One end of a conveyor drum turns on this fixed shaft, and the motor's cable enters through it. Datum is the drum's end face.

Outward:
- Bracket from 6 to 18 mm, with an upright slot 20.2 mm wide.
- M16 × 1.5 gland in the shaft's end, with a 14 × 1.5 O-ring round its neck, for a 9 mm cable.

Inward:
- Cover and seal sleeve, bore 24.94 mm, pressed on between 2 and 16 mm.
- Ball bearing 25 × 52 × 15 from 16 to 31 mm, sliding fit; it locates the drum.
- Gear housing from 60 to 94 mm, bore 25 mm, with an 8 × 7 × 28 key on top.
- A pinion's teeth come within 15.75 mm of the axis, from 40 to 59 mm.
- A 10 mm lead tube enters the inner end by 15 mm.

Bending is 2,275 N × 41.5 mm = 94 N m; torque 60 N m, about 140 jammed. Salt water and jets outside, oil inside. 3,000 a year.

Salt water reaches the outer end, so the shaft is turned from 316 stainless steel. 303 cuts faster, but its sulphur lets it pit in salt water, worst in the gland's thread and O-ring seat. 316 has little sulphur, and molybdenum against pitting; it yields at about 200 MPa, well above the stress below. The shaft is 124 mm long with a 10.2 mm bore, which passes both the cable and the lead tube.

The weakest place is beside the keyway, where about 1,190 mm³ of section modulus is left: 94,000/1,190 = 79 MPa.

Diameters step so that each part slides to its place. The end is 24.9 mm, and sleeve and cover pass it freely; the journal is 24.98 mm, where they grip and the bearing still slides. A 30 mm collar stops the bearing on one side and the gear housing on the other. It clears the pinion by 0.75 mm, so it cannot grow much. The inner stub is 25.01 mm for a light press.

Two flats, 20 mm apart and 25 mm long, fit the slot and hold the torque. They leave 2 mm of wall over the gland's thread. The O-ring seat is 16.4 mm wide, which squeezes the ring from 1.5 to 1.2 mm, behind a tapered mouth.

CAD program (build123d, mm):

```python
"""Cable shaft, turned from stainless steel 316: 303 would pit in salt water."""

from math import cos, radians, sin, tan
from build123d import *

SHAFT_D, SHAFT_OUT, FLATS, FLAT_L, TIP = 25, 30, 20, 25, 0.8  # for conveyor brackets with a slot 20.2 wide
FLAT_W, FLAT_EDGE, FLAT_ROOT, FLAT_BREAK = 14, 20, 0.5, 0.3  # width between the bevelled edges, their angle; fillet and break at the shoulder
MAIN_AT = 16
COLLAR_D = 30
COLLAR_END = 60
STUB_L = 34
CABLE_BORE = 10.2
GLAND_D = 16
GLAND_TAP = 11
GLAND_DRILL = 15
O_SEAT_D = 16.4
O_SEAT_L = 2
O_MOUTH_D = 17.1
O_MOUTH_L = 1
MAIN = (25, 52, 15)
SHAFT_KEY = (8, 7, 28, 4)
HUB_FIT = 0.01
MAIN_JOURNAL = SHAFT_D - 0.02
END_D = SHAFT_D - 0.1  # within 25 h11, but never over 24.92, so that sleeve and cover pass over it freely


def polar(r, angle):
    return r * cos(radians(angle)), r * sin(radians(angle))


def revolved(outline):
    """A round body from its half section: corners are (diameter, z), or (diameter, z, chamfer or fillet, size)."""
    with BuildPart() as body:
        with BuildSketch(Plane.XZ) as section:
            with BuildLine():
                Polyline([(d / 2, z) for d, z, *_ in outline], close=True)
            make_face()
            for d, z, *corner in outline:
                if corner:
                    corner[0](section.vertices().sort_by_distance((d / 2, z))[0], corner[1])
        revolve(axis=Axis.Z)
    return body.part


def tapped(d, pitch, tap, drill):
    """A blind thread along +z, with its core hole and the drill's point."""
    return revolved([(0, 0), (d, 0), (d, tap), (d - pitch, tap), (d - pitch, drill), (0, drill + (d - pitch) / 2 * tan(radians(20)))])


def key_place(key, shaft_d, z):
    return Plane((shaft_d / 2 - key[3], 0, z), x_dir=(0, 0, 1), z_dir=(1, 0, 0)).location


def key_seat(key, shaft_d, z):
    with BuildPart() as seat:
        with BuildSketch(Plane(key_place(key, shaft_d, z))):
            SlotOverall(key[2], key[0])
        extrude(amount=key[1])
    return seat.part


STUB_END = COLLAR_END + STUB_L
SHOULDER = FLAT_L - SHAFT_OUT


def shaft_outline(collar, stub):
    return [(END_D, -SHAFT_OUT, chamfer, TIP), (END_D, 1), (MAIN_JOURNAL, 2), (MAIN_JOURNAL, collar, fillet, 0.5), (COLLAR_D, collar, chamfer, 0.4),
            (COLLAR_D, stub, chamfer, 0.4), (SHAFT_D + HUB_FIT, stub, fillet, 0.5), (SHAFT_D + HUB_FIT, stub + STUB_L, chamfer, 1)]


CABLE_SHAFT = shaft_outline(MAIN_AT + MAIN[2], COLLAR_END)


def flat():
    """What is milled off one side of a shaft end: the flat with its bevelled edges, and the breaks at its tip and shoulder."""
    side = Vector(FLAT_W / 2, FLATS / 2) + Vector(polar(FLAT_W / 2, -FLAT_EDGE))
    with BuildPart() as cut:
        add(revolved([(END_D - 2 * FLAT_BREAK, SHOULDER), (END_D + 2 * FLAT_BREAK, SHOULDER), (END_D + 2 * FLAT_BREAK, SHOULDER + 2 * FLAT_BREAK)]))
        split(bisect_by=Plane.ZX.offset(FLATS / 2 + 2 * FLAT_ROOT))
        with BuildSketch(Plane.XY.offset(-SHAFT_OUT)):
            Polygon((0, FLATS / 2), (FLAT_W / 2, FLATS / 2), side, (side.X, SHAFT_D), (0, SHAFT_D), align=None)
            mirror(about=Plane.YZ)
        prism = extrude(amount=FLAT_L, mode=Mode.PRIVATE)
        add(prism.fillet(FLAT_ROOT, prism.edges().group_by(Axis.Z)[-1]))
        with BuildSketch(Plane.YZ.shift_origin((0, FLATS / 2, -SHAFT_OUT))):
            Polygon((-TIP, 0), (TIP, 0), (TIP, 2 * TIP), align=None)
        extrude(amount=FLAT_W, both=True)
    return cut.part


def fixed_shaft(outline):
    end = outline[-1][1]
    with BuildPart() as shaft:
        add(revolved([(0, -SHAFT_OUT), *outline, (0, end)]))
        with PolarLocations(0, 2):
            add(flat(), mode=Mode.SUBTRACT)
        add(key_seat(SHAFT_KEY, SHAFT_D, end - STUB_L / 2), mode=Mode.SUBTRACT)
    return shaft.part


O_SEAT = [(O_MOUTH_D, -SHAFT_OUT), (O_SEAT_D, O_MOUTH_L - SHAFT_OUT), (O_SEAT_D, O_SEAT_L - SHAFT_OUT)]


def bearing_nest(d, mouth, floor):
    lead_in = 0.5 if floor > mouth else -0.5
    return revolved([(0, mouth), (d + 1, mouth), (d, mouth + lead_in), (d, floor), (0, floor)])


with BuildPart() as shaft:
    add(fixed_shaft(CABLE_SHAFT))
    add(bearing_nest(CABLE_BORE, STUB_END, -SHAFT_OUT), mode=Mode.SUBTRACT)
    with Locations((0, 0, -SHAFT_OUT)):
        add(tapped(GLAND_D, 1.5, GLAND_TAP, GLAND_DRILL), mode=Mode.SUBTRACT)
    add(revolved([(0, -SHAFT_OUT), *O_SEAT, (0, O_SEAT_L - SHAFT_OUT)]), mode=Mode.SUBTRACT)

result = shaft.part
```
